Each time a prosthetic knee comes straight, a ring under the damper's piston must stop it softly and quietly against the cylinder's flat aluminium floor, with up to 6.1 kN at toe-off. The ring lies in a groove of a steel carrier, between radii of 7.3 and 11.4 mm and 1.5 mm deep, with 1 mm corner radii at its bottom; the groove opens downward, so the ring is glued in. Carrier and floor must never touch. It works in thin mineral oil from 0 to 40 °C, some thousands of times a day, and its height sets the knee's straight position, so it may yield by no more than about 0.2 mm. Volume is 1,500 a year.

A free rubber ring would spread under 6.1 kN, so I let the groove do the work. Hard polyurethane barely changes volume, and a ring that fills the groove has almost nowhere to go.

It is 2 mm high and stands 0.5 mm out of the carrier. There is 0.03 mm of play at each side, which the glue fills, and both edges of its bearing face are bevelled by about 0.4 mm. The bevels leave 11 mm³ over the groove's 241 mm², which lets it sink by about 0.05 mm before it is solid, so the steel stays clear of the floor.

The bearing face has 194 mm² between its bevels and about 237 once they have filled, so toe-off presses it with 26 MPa. That calls for a hard grade of TPU, which also stands mineral oil.

Its other corners are rounded by 1 mm to lie in the groove's corners. The mould parts where those rounds begin, which keeps the flash off the bearing face.

The model, in CadQuery:

```python
"""Bumper."""

import cadquery as cq

CHAMBER_Z = 50
ROD_SHOULDER = CHAMBER_Z + 0.5
CUP_GROOVE = (7.3, 11.4)
CUP_Z = ROD_SHOULDER
CUP_FLOOR, CUP_FILLET = CHAMBER_Z + 2, 1  # the groove's floor and its round corners
BUMPER = [
    (CUP_GROOVE[0] + 0.03, CUP_FLOOR),
    (CUP_GROOVE[0] + 0.03, CUP_Z),
    (CUP_GROOVE[0] + 0.4, CHAMBER_Z),
    (CUP_GROOVE[1] - 0.4, CHAMBER_Z),
    (CUP_GROOVE[1] - 0.03, CUP_Z),
    (CUP_GROOVE[1] - 0.03, CUP_FLOOR),
]

result = (
    cq.Workplane("XZ")
    .polyline(BUMPER)
    .close()
    .revolve(360, (0, 0), (0, 1))
    .faces(">Z")
    .edges()
    .fillet(CUP_FILLET)
)
```
